A table-mounted arm support swings about one upright pivot at its base. This part is the fixed axle of that pivot.

Heights count from the top of the table clamp's aluminium flange.
- The flange is 10 mm thick, with a spot face 17.1 mm across and 0.5 mm deep. An M8 countersunk screw comes up through a 9 mm hole in it and reaches 10.3 mm above the datum; it can be tightened to 16 kN.
- Two needle bearings for a 12 mm shaft, each 10 mm wide, sit back to back from 21 to 41 mm. Their lips have a bore of 12.6 mm, and the needles start 1.1 mm in from each bearing's end.
- A plastic washer, 20 mm outside, 13 mm bore and 0.5 mm thick, carries the swinging arm's weight under them.
- A 15 mm washer with a 5.3 mm hole keeps the arm on from above.
- Bending moment: 21 N m in use, 41 N m when a patient leans on the arm. The foot must not lift.
- 150 a year.

The needles run straight on this part, so it needs a hard, ground surface and a tough core. I turn it from 42CrMo4, harden it and grind the journal to 11.99 mm. At 41 N m the journal sees 41,000 / 169 = 240 MPa, well below a yield of about 750.

The foot fills the spot face at 17 mm. The screw's 16 kN presses it down with 98 MPa, and the lean takes away 92 at one edge, so the joint stays shut. Above the foot the post tapers to 14 mm.

A 20 mm collar ends at 20.5 mm and carries the plastic washer. A 0.4 mm fillet eases the corner above it, where bending is worst. The neck there keeps its 0.1 mm of grinding stock, so the wheel never touches the collar.

The top stands 0.1 mm above the bearings, so the M5 screw and its washer hold the arm without pinching it. The M8 thread is 13 mm deep.

The part in CadQuery (millimetres):

```python
"""Post."""

import cadquery as cq

NEEDLE_BEARING_BORE = 12  # shaft diameter, inside the needles
NEEDLE_BEARING_L = 10  # width
HK_BORE, HK_W = NEEDLE_BEARING_BORE, NEEDLE_BEARING_L  # drawn cup bearing HK1210
JOURNAL_D = 11.99
COARSE = {2: 0.4, 3: 0.5, 4: 0.7, 5: 0.8, 6: 1.0, 8: 1.25}  # ISO 261
CLAMP_WALL = 10
SWING_Z = 41
GLIDE_D = 20
GLIDE_T = 0.5
POST_D = 14
POST_L = SWING_Z - HK_W - GLIDE_T - CLAMP_WALL
POST_COLLAR, POST_FILLET, GRIND_STOCK = 2, 0.4, 0.1
POST_FOOT_D = 17
POST_SPOT = 0.5
POST_THREAD = 13
POST_DRILL = 16


def tapped(d, z, along, thread, drilled):
    """A blind thread at its major diameter, with the tap drill's hole beyond it."""
    mouth = cq.Workplane("XY", origin=(0, 0, z))
    drill = mouth.circle((d - COARSE[d]) / 2).extrude(along * drilled)
    return mouth.circle(d / 2).extrude(along * thread).union(drill)


POST_TOP = POST_L + GLIDE_T + 2 * HK_W + 0.1
POST_NECK_R = HK_BORE / 2 + GRIND_STOCK
POST_GROUND = POST_L + 1
END_THREAD, END_DRILL = 12, 15  # M5 in the post's top

result = (
    cq.Workplane("XZ")
    .moveTo(0, -POST_SPOT)
    .lineTo(POST_FOOT_D / 2, -POST_SPOT)
    .lineTo(POST_FOOT_D / 2, 0)
    .lineTo(POST_D / 2, 4)  # it flares into its seat
    .lineTo(POST_D / 2, POST_L - POST_COLLAR - 1)
    .lineTo(POST_D / 2 + 1, POST_L - POST_COLLAR)
    .lineTo(GLIDE_D / 2, POST_L - POST_COLLAR)
    .lineTo(GLIDE_D / 2, POST_L)
    .lineTo(POST_NECK_R + POST_FILLET, POST_L)
    .tangentArcPoint((-POST_FILLET, POST_FILLET))
    .lineTo(POST_NECK_R, POST_GROUND)
    .lineTo(JOURNAL_D / 2, POST_GROUND)
    .lineTo(JOURNAL_D / 2, POST_TOP - 0.5)
    .lineTo(JOURNAL_D / 2 - 0.5, POST_TOP)
    .lineTo(0, POST_TOP)
    .close()
    .revolve(360, (0, 0), (0, 1))
    .cut(tapped(5, POST_TOP, -1, END_THREAD, END_DRILL))
    .cut(tapped(8, -POST_SPOT, 1, POST_THREAD, POST_DRILL))
)
```
